Two of these join the handle socket of a small hand pump to its plunger and to a swinging link. The plunger's eye and the link are both 12 mm thick and lie between the pair, on 8 mm rivets 30 mm apart with 19 mm between their heads. The socket is a steel tube 32 mm outside, its axis parallel to the line of the rivets and 28.5 mm above it. The plunger pushes up with 7 kN, and the link pulls down with nearly as much. The joints must swing freely. 4,000 plates a year.

The rivets leave 19 mm for everything. Two 3 mm plates with 13 mm between them give the 12 mm eyes 1 mm of play.

Each plate takes 3.5 kN per rivet, which is 3.5 kN / (3 x 8) = 146 MPa in the hole, comfortable for S355. The holes are 8.3 mm, so the plates can swing on the rivets.

The plate is 50 mm long, 10 mm past each hole, with the lower corners rounded to the same 10 mm about the hole centres. That keeps nearly 6 mm of steel round the holes where the link pulls down.

The top edge is straight and lies 13.9 mm above the rivets. There its inner corner just touches the round socket, and the outer side leaves an open groove for the weld. Being flat, with no left or right hand, one laser-cut plate serves both sides.

CAD program (CadQuery, mm):

```python
"""Yoke plate."""

from math import sqrt
import cadquery as cq

ARM = 30
RIVET_HOLE = 8.3
FORK_GAP = 13
SOCKET = (32, 3, 75)
SOCKET_RISE = 28.5
YOKE_T = 3
YOKE_END = 10

top = SOCKET_RISE - sqrt(SOCKET[0] ** 2 - FORK_GAP**2) / 2
plate = (
    cq.Workplane("XY", origin=(-YOKE_END, -YOKE_END, 0))
    .box(ARM + 2 * YOKE_END, YOKE_END + top, YOKE_T, centered=False)
    .edges("|Z and <Y")
    .fillet(YOKE_END)
    .faces(">Z")
    .workplane(origin=(0, 0, 0))
    .pushPoints([(0, 0), (ARM, 0)])
    .hole(RIVET_HOLE)
)

result = plate
```
